Design the shaft that carries a toy quadcopter's propeller and its gear wheel; 800,000 a year. Heights are from the upper bush's top face, in mm.

Two bushes with 1.55 bores guide it, one from 0 down to −2.4, the other from −8.4 to −10.8. The wheel, bore 1.51 and hub 3 high, is pushed on from below and sits from 0.1 to 3.1. A DIN 6799 1.2 clip with a 0.25 washer goes under the lower bush. Total end play is 0.2.

The propeller's blind bore, 1.485, starts at 6.5 and ends at 11; it goes on and off by hand with about 30 N, and must bottom on the shaft.

It turns at 12,000 rpm with up to 4.05 mN m and 0.3 N of lift. A child may push the propeller's hub sideways with 10 N, 9.8 above the datum. It must not bend.

The sideways push sizes the shaft, not the torque. At the upper bush it makes 10 × 9.8 = 98 N mm. In a 1.5 mm shaft that is 98 / 0.331 = 296 MPa, too near the yield of soft steel. Stainless 420 can be hardened, which gives a wide margin, and it resists rust.

The shaft is 23.4 mm long, from just below the clip to the floor of the propeller's bore. A 2.4 mm collar stands on top of the wheel. The 30 N of fitting force passes from the shaft's end through collar and wheel to the bush. The clip in its 1.2 mm groove takes the lift, and the 30 N that pull the propeller off.

Below the collar, a 1.55 mm seat, 2.8 mm long, grips the wheel, which slips over the thinner journal first.

Heading forms the collar from wire without waste. Groove and knurls are rolled, then the shaft is hardened and its journal ground.

The part in FreeCAD (millimetres):

```python
"""Rotor shaft, upright, with its lower end at z = 0; the upper bush's top face, the brief's datum, is at z = 12.4.
The heights among the constants count from the toy's feet, which puts that face at 34.9."""

import FreeCAD as App
import Part
from FreeCAD import Vector

RING_TOP = 34.5
TUBE_BOTTOM = 24.5
WHEEL_HUB_H = 3
SHAFT_D = 1.5
SHAFT_Z = 22.5
COLLAR_D = 2.4
COLLAR_H = 0.6
SEAT_D, SEAT_L = 1.55, 2.8  # the knurled seat under the collar; the wheel slips over the journal to it
END_PLAY = 0.2  # between the wheel, pressed up to the shaft's collar, and the clip
BUSH_FLANGE_H = 0.4
CLIP_T = 0.3
GROOVE_D = 1.2
GROOVE_W = 0.35
WASHER_T = 0.25
WHEEL_Z = RING_TOP + BUSH_FLANGE_H + END_PLAY / 2
COLLAR_Z = WHEEL_Z + WHEEL_HUB_H
WASHER_Z = TUBE_BOTTOM - BUSH_FLANGE_H - END_PLAY / 2 - WASHER_T
CLIP_Z = WASHER_Z - CLIP_T
PROP_Z = 41.4
PROP_BORE_L = 4.5
SHAFT_L = PROP_Z + PROP_BORE_L - SHAFT_Z  # the propeller stops on the shaft's end

shaft = Part.makeCylinder(SHAFT_D / 2, SHAFT_L)
shaft = shaft.makeChamfer(0.2, [e for e in shaft.Edges if isinstance(e.Curve, Part.Circle)])

collar_z = COLLAR_Z - SHAFT_Z
collar = Part.makeCylinder(COLLAR_D / 2, COLLAR_H, Vector(0, 0, collar_z))  # the wheel's stop; it takes the push on the propeller
seat = Part.makeCylinder(SEAT_D / 2, SEAT_L, Vector(0, 0, collar_z - SEAT_L))
shaft = shaft.multiFuse([collar, seat]).removeSplitter()

low = Vector(0, 0, CLIP_Z - SHAFT_Z)
groove = Part.makeCylinder(SHAFT_D, GROOVE_W, low).cut(Part.makeCylinder(GROOVE_D / 2, GROOVE_W, low))
shaft = shaft.cut(groove)

result = shaft
Part.show(result)
```
